- Central deck of a 107 g racing quadcopter. Everything else is fixed to it. 300 a year.
- Datum: aircraft centre, x forward, y left.
- Arms are clamped under it by M2 screws at (±12, ±12). These enter from below, and nobody can hold a nut above them once the boards are on.
- Board stack: M2 screws at (±18.03, 0) and (0, ±18.03). The lowest board is 3 mm above the deck.
- Three posts, M2 from below: (31.5, ±10) and (−41.5, 0).
- A 6.3 mm capacitor and two 2.3 mm battery leads lie along the tail. They must be held down at x −27.5, and pulling the leads must not load their solder joints.
- Bending across the middle: up to 60 N mm.
- Dry use, 0 to 40 °C. Every gram counts, and the frame must be cheap.

The plate needs many holes in one plane and a low price, so I rout it from 1.5 mm phenolic laminate in one set-up.

The outline is a chain of round lobes, mostly about the screws, joined by arcs. It is 84 mm long and 42.5 mm wide. A 24 mm window lightens the middle. The weakest section there lies 6 mm from the centre, between the lobes, where 2 × 6.6 = 13.2 mm of width remains. It sees 60 / (13.2 × 1.5² / 6) = 12 MPa, which is low for this laminate.

The four arm-screw holes are 3.2 mm, for press nuts that stay put when the screws come from below. A 3.4 mm lobe leaves 1.8 mm of rim round each. Posts and stack screws get 2.2 mm clearance holes.

Two 1.5 mm slots in the tail take a cable tie round capacitor and leads. The 6.3 mm web between them carries the pull. The nose ends in a rounded chin at x 39.5.

The model, in OpenSCAD:

```openscad
// Main plate.

$fn = 96;

PLATE_T = 1.5;
M2_CLEAR = 2.2;
NOSE_X = 31.5;
NOSE_Y = 10;
TAIL_X = -41.5;
POSTS = [[NOSE_X, NOSE_Y], [NOSE_X, -NOSE_Y], [TAIL_X, 0]];
BOLT = 12;  // the arm screws stand at (+-12, +-12)
BOLTS = [for (i = [1, -1], j = [1, -1]) [i * BOLT, j * BOLT]];
STACK = 25.5;
STACK_R = STACK / sqrt(2);
STACKS = [[STACK_R, 0], [0, STACK_R], [-STACK_R, 0], [0, -STACK_R]];
BOLT_LOBE = 3.4;
NUT_HOLE = 3.2;
DECK_WINDOW = 24;
DECK_LOBES = [
    [NOSE_X, NOSE_Y, 2.9, 20],
    [BOLT, BOLT, BOLT_LOBE, 12],
    [0, STACK_R, 3.2, 12],
    [-BOLT, BOLT, BOLT_LOBE, 45],
    [TAIL_X + 4, 2, 3.2, -12]
];
DECK_TAIL = [TAIL_X, 0, 3.2];
DECK_CHIN = [36.5, 0, 3];
DECK_BAY_R = 40;
SLOT_W = 1.5;
TIE_W = 2.5;
RELIEF_X = -27.5;
RELIEF_Y = 3.9;
ARC_STEPS = 24;

function xy(lobe) = [lobe[0], lobe[1]];

// The centre of the bay between two lobes.
function bay_centre(p, q) =
    let (
        a = xy(p), b = xy(q), bay = p[3],
        span = norm(b - a), way = (b - a) / span,
        along = (pow(p[2] + bay, 2) - pow(q[2] + bay, 2) + span * span) / (2 * span)
    )
    a + way * along + [way[1], -way[0]] * sign(bay) * sqrt(pow(p[2] + bay, 2) - along * along);

// Where a bay of radius bay round centre touches a lobe.
function touch(lobe, centre, bay) =
    xy(lobe) + (centre - xy(lobe)) * lobe[2] / (lobe[2] + bay);

// The shorter arc round centre from start up to, but without, end.
function arc(centre, start, end) =
    let (
        u = start - centre, v = end - centre,
        from = atan2(u[1], u[0]),
        sweep = (atan2(v[1], v[0]) - from + 540) % 360 - 180
    )
    [for (i = [0 : ARC_STEPS - 1])
        let (t = from + sweep * i / ARC_STEPS)
        centre + norm(u) * [cos(t), sin(t)]];

// A face that runs anticlockwise round lobes [x, y, radius, bay]; bay is the radius of
// the hollow arc on to the next lobe, negative if it bulges.
module lobed(lobes) {
    n = len(lobes);
    polygon([for (i = [0 : n - 1])
        let (
            last = lobes[(i + n - 1) % n], lobe = lobes[i], next = lobes[(i + 1) % n],
            centre = bay_centre(lobe, next),
            arrive = touch(lobe, bay_centre(last, lobe), last[3]),
            start = touch(lobe, centre, lobe[3]),
            end = touch(next, centre, lobe[3])
        )
        each concat(arc(xy(lobe), arrive, start), arc(centre, start, end))]);
}

// The lobes of a plate from those of its left side, nose first, and the one on its tail.
function both_sides(left, tail, nose_bay) =
    let (n = len(left))
    concat(
        left,
        [[tail[0], tail[1], tail[2], left[n - 1][3]]],
        [for (i = [n - 1 : -1 : 0])
            [left[i][0], -left[i][1], left[i][2], i > 0 ? left[i - 1][3] : nose_bay]]
    );

module relief_slot() {
    hull()
        for (x = [-TIE_W / 2, TIE_W / 2])
            translate([x, 0]) circle(d = SLOT_W);
}

linear_extrude(PLATE_T)
    difference() {
        lobed(concat(
            both_sides(DECK_LOBES, DECK_TAIL, DECK_BAY_R),
            [[DECK_CHIN[0], DECK_CHIN[1], DECK_CHIN[2], DECK_BAY_R]]
        ));
        for (side = [1, -1])
            translate([RELIEF_X, side * RELIEF_Y]) relief_slot();
        circle(d = DECK_WINDOW);
        for (p = concat(POSTS, STACKS))
            translate(p) circle(d = M2_CLEAR);
        for (p = BOLTS)
            translate(p) circle(d = NUT_HOLE);
    }
```
